- Job: keeps a scooter's rear wheel centred in its deck; one on each side.
- Distances run from the wheel's middle plane along the axle, and heights from the axle's centre.
- Wheel bearing's face at 12 mm; touch only its inner ring, 12.5 mm outside.
- Upright deck web at 26 mm, with an 8.2 mm axle hole.
- Between 19 and 26 mm the deck has a floor 9.8 mm below the axle and a roof 11.5 mm above. Floor and web meet in a 2 mm radius.
- Fitting: the wheel goes in first, then the spacers slide in from behind, then the 8 mm axle, which has a 0.6 mm chamfer. There is no room for fingers to hold a spacer up.
- Fitting play about 0.2 mm.
- Quantity: 20,000 a year.

The room is 26 - 12 = 14 mm, so the spacer is 13.8 mm long and the axle draws the last 0.2 mm shut.

A plain tube would drop to the floor and leave its hole well below the axle's. A collar 19.1 mm across rests on the floor instead and holds the bore there within 0.25 mm of the axle's height. The spacer's weight lies 1.8 mm to the wheel's side of the collar, so the bearing end tips lower: up to 0.54 mm below the axle's height if the wheel leaves the play of both sides, 0.4 mm, on one. The axle's chamfer and the bore's 0.1 mm of clearance catch up to 0.7 mm, so the axle still enters and lifts it. The collar is 2 mm wide and ends 2 mm short of the spacer's outer end, so it stays clear of the corner radius.

The bearing end is 12 mm across and touches only the inner ring. The web end is 15 mm, to spread the axle's pull round its hole. Cones join both to the collar. It is a simple turned part in 6061-T6, with an 8.2 mm bore.

The part in CadQuery (millimetres):

```python
"""Rear spacer. Its collar lies on the deck's floor and holds the bore near the axle's height.
Z runs outward along the axle from the bearing's face, 12 mm from the wheel's middle plane."""

import cadquery as cq

wheel_w = 24
spacer_d = 12
spacer_bore = 8.2
collar_w, collar_play = 2, 0.25  # a collar holds each loose spacer in line with the axle
heel_d = 15
rear_play = 0.2
deck_bottom = -12
deck_wall = 2.2
web_t = 3.5
web_y = 29.5
cell_corner = 2
rear_spacer_l = web_y - web_t - wheel_w / 2 - rear_play


def turned(profile):
    """A body of revolution about Z from (radius, z) corners."""
    return cq.Workplane("XZ").polyline(profile).close().revolve(360, (0, 0, 0), (0, 1, 0))


def collared(length, at, room, heel):
    """A spacer's outside, from the bearing on: a collar at that height, just inside a radius, with a cone on each side."""
    return [(spacer_d / 2, 0), (room - collar_play, at - collar_w / 2), (room - collar_play, at + collar_w / 2), (heel / 2, length)]


rear_spacer_side = collared(rear_spacer_l, rear_spacer_l - cell_corner - collar_w / 2, -deck_bottom - deck_wall, heel_d)

result = turned([(spacer_bore / 2, 0), *rear_spacer_side, (spacer_bore / 2, rear_spacer_l)])
```
